- Closes the upper left corner, seen from outside, of a cart's painted sheet shell, where roof, end wall and side meet. The rear end uses the same part turned round.
- Datum: cart centre line, and the foot of the end wall.
- End wall: 2 mm sheet, leaning back 9 degrees. In plan it is flat to 305 mm from the centre, then falls back 14 degrees to a corner of 80 mm radius; the side is at 470. It stops 455 mm up its slope.
- Roof: 2 mm sheet, falling 9 degrees toward the end from a line 435 behind and 540 above the datum. Its side edge has 30 mm radius. It stops 250 mm down its slope.
- Inner edge: a hatch opening, 310 from the centre line.
- The outside must run smoothly into its neighbours, with no visible joint.
- Only light knocks; hands reach the hatch edge.
- 120 a year.

The roof's 30 mm edge has to run round the wall's 80 mm corner, which makes the surface curve both ways. A brake can't form that. Building it from flat strips would put several seams on the most visible corner, all to be ground. One pressing leaves seams only along the neighbours' edges.

DC01 takes so shallow a draw, and 2 mm matches both neighbours, so the seams join equal sheets and grind flush. The piece is small, about 160 mm across and 70 high, so the tool stays modest for 120 a year.

The 30 mm outside radius is carried all the way round the rim, 28 inside. The inner edge at 310 mm lies just outside the wall's crease at 305, so no crease runs into the pressing. The outline is trimmed after forming, and its edges are broken 0.3 mm.

CAD program (CadQuery, mm):

```python
"""Left cap, where it sits on the cart: the origin is the cart's middle at floor level, -y is toward this end, and the foot of the end wall is at y = -965, z = 120."""

import math
import cadquery as cq

SHEET = 2
HALF_W = 470
TOP = 660
SKIRT_TOP = 120
NOSE = 965  # from the middle to the foot of an end wall
LEAN = 9  # of the end walls
SLOPE = 9  # of the roof toward each end
FLAT_W, FACET, CORNER_R = 305, 14, 80  # an end in plan: half its flat, then facet and corner
EDGE_R = 30
WELL_L = 530
BAY_W = 310
CAP_START = 250
CAP_SEAM = 455
EDGE_BREAK = 0.3  # on sheets that a hand can reach and the tumbler can't take: dressed by hand before coating
FAR = 2000  # longer than any piece


def sin(degrees):
    return math.sin(math.radians(degrees))


def cos(degrees):
    return math.cos(math.radians(degrees))


def tan(degrees):
    return math.tan(math.radians(degrees))


WALL_FOOT = cq.Plane((0, -NOSE, SKIRT_TOP), (1, 0, 0), (0, sin(LEAN), cos(LEAN)))  # square to the front wall, z up it
ROOF = cq.Plane((0, -WELL_L, TOP), (1, 0, 0), (0, -sin(SLOPE), cos(SLOPE)))


def end_plan(inset):
    """An end in plan, from the foot of its wall, with the sides running far back."""
    x, y = HALF_W - inset, inset / cos(FACET)
    corner = (x, y + (x - FLAT_W) * tan(FACET))
    crease = (FLAT_W / 2, y - FLAT_W / 2 * tan(FACET))
    half = [crease, corner, (x, FAR / 2)]
    points = half + [(-a, b) for a, b in half[::-1]]
    return cq.Sketch().polygon(points + points[:1]).vertices(">>Y[1]").fillet(CORNER_R - inset)


def cap_room(seam):
    """The room that the corner caps fill, above the end wall's edge and beyond the roof's."""
    roof = (
        cq.Workplane(ROOF)
        .center(0, (FAR - CAP_START) / 2)
        .box(2 * FAR, FAR + CAP_START, 2 * FAR)
    )
    return (
        cq.Workplane(WALL_FOOT)
        .workplane(offset=seam)
        .center((BAY_W + FAR) / 2, 0)
        .rect(FAR - BAY_W, 2 * FAR)
        .extrude(FAR - seam)
        .cut(roof)
    )


def shoulder(inset):
    """The solid form of an end's shoulders, inset from the outer skin."""
    above = cq.Workplane(ROOF).workplane(offset=-inset).rect(2 * FAR, 2 * FAR).extrude(FAR)
    return (
        cq.Workplane(WALL_FOOT)
        .placeSketch(end_plan(inset))
        .extrude(FAR / 2)
        .cut(above)
        .faces(cq.selectors.ParallelDirSelector(ROOF.zDir))
        .edges()
        .filter(lambda e: abs(e.Center().x) > FLAT_W / 2 + 1)
        .fillet(EDGE_R - inset)
    )


def right_cap_blank():
    return shoulder(0).cut(shoulder(SHEET)).intersect(cap_room(CAP_SEAM))


def make_right_cap():
    """The cap with the edges of its outline broken on both sides."""
    cut_faces = (
        cq.selectors.ParallelDirSelector(WALL_FOOT.zDir)
        + cq.selectors.ParallelDirSelector(ROOF.yDir)
        + cq.selectors.DirectionMinMaxSelector(cq.Vector(1, 0, 0), False)
    )
    return (
        right_cap_blank()
        .faces(cut_faces)
        .edges()
        .filter(lambda e: e.Length() > 10)
        .chamfer(EDGE_BREAK)
    )


result = make_right_cap().mirror("YZ")
```
